A spring presses a carbon brush against a turning welding table to return the current. Your part closes the rear of the brush's holder and backs up the spring.

The holder is an insulating tube whose end has an M27 × 2 thread, 18 mm deep. A copper bar, 4 mm thick and 42 wide with a 28 mm hole, lies on that end and must be clamped there. The spring is 22 mm outside and 18.8 inside, pushes with 25 N, and needs its seat 14 mm inside the holder's end.

The brush's 8 mm copper pigtail leaves to the rear through the spring. A lug 17 mm wide is already crimped on it. Brushes are changed on site with a spanner, and the pigtail must not be twisted. The next terminal begins 34 mm from the holder's axis. Conductive dust is present. 200 a year.

The lug decides the shape. It can't be taken off the pigtail, so the cap is a hollow screw with an 18 mm bore that the 17 mm lug passes. The cap then turns freely round the cable. The bore's rear edge is chamfered by 1 mm so that it doesn't chafe.

The thread is 18 mm long: 4 through the copper bar and 14 into the holder, which puts its end where the spring wants its seat. That end is a ring from 18 to about 24 mm, and the spring, when centred, lies wholly on it. In the holder's 25 mm bore it can shift by 1.5 mm, and its wire then overhangs the ring's inner edge by 1.1 mm on one side. The rest of the coil still bears, and a 22 mm spring can't slip into an 18 mm bore. The first 4 mm are relieved to 24 mm, so no thread bites the bar and the head pulls down flat. The wall there is still 3 mm.

The hexagon, 32 across flats and 8 high, clamps the bar and stays inside its width. The cap is turned from hexagon bar, so the spanner flats come with the stock. Brass doesn't rust against the copper, and cuts cleanly.

The model, in CadQuery:

```python
"""Brush cap. A hollow screw: it seats the spring, holds the bus bar, and turns freely round the pigtail, whose lug passes its bore."""

import math

import cadquery as cq

PITCH = {3: 0.5, 4: 0.7, 5: 0.8, 6: 1, 8: 1.25, 10: 1.5, 12: 1.75, 14: 2, 27: 2}
LEAD_IN = 1
CAP_THREAD, CAP_THREAD_LEN, CAP_AF, CAP_HEX, CAP_BORE, CAP_RELIEF = 27, 18, 32, 8, 18, 4


def threaded_end(d, length, relief):
    """(r, z) from a shoulder at z = 0 to the chamfered tip of a thread."""
    root, c = d / 2 - 0.75 * PITCH[d], 0.8 * PITCH[d]
    return [(root, 0), (root, relief), (d / 2, relief), (d / 2, length - c), (d / 2 - c, length), (0, length)]


thread = (
    cq.Workplane("XZ")
    .polyline([(0, 0), *threaded_end(CAP_THREAD, CAP_THREAD_LEN, CAP_RELIEF)])
    .close()
    .revolve(360, (0, 0, 0), (0, 1, 0))
)

cap = (
    cq.Workplane("XY")
    .polygon(6, CAP_AF / math.cos(math.pi / 6))
    .extrude(-CAP_HEX)
    .union(thread)
    .faces("<Z")
    .workplane(origin=(0, 0, -CAP_HEX))
    .cskHole(CAP_BORE, CAP_BORE + 2 * LEAD_IN, 90)
)

result = cap
```
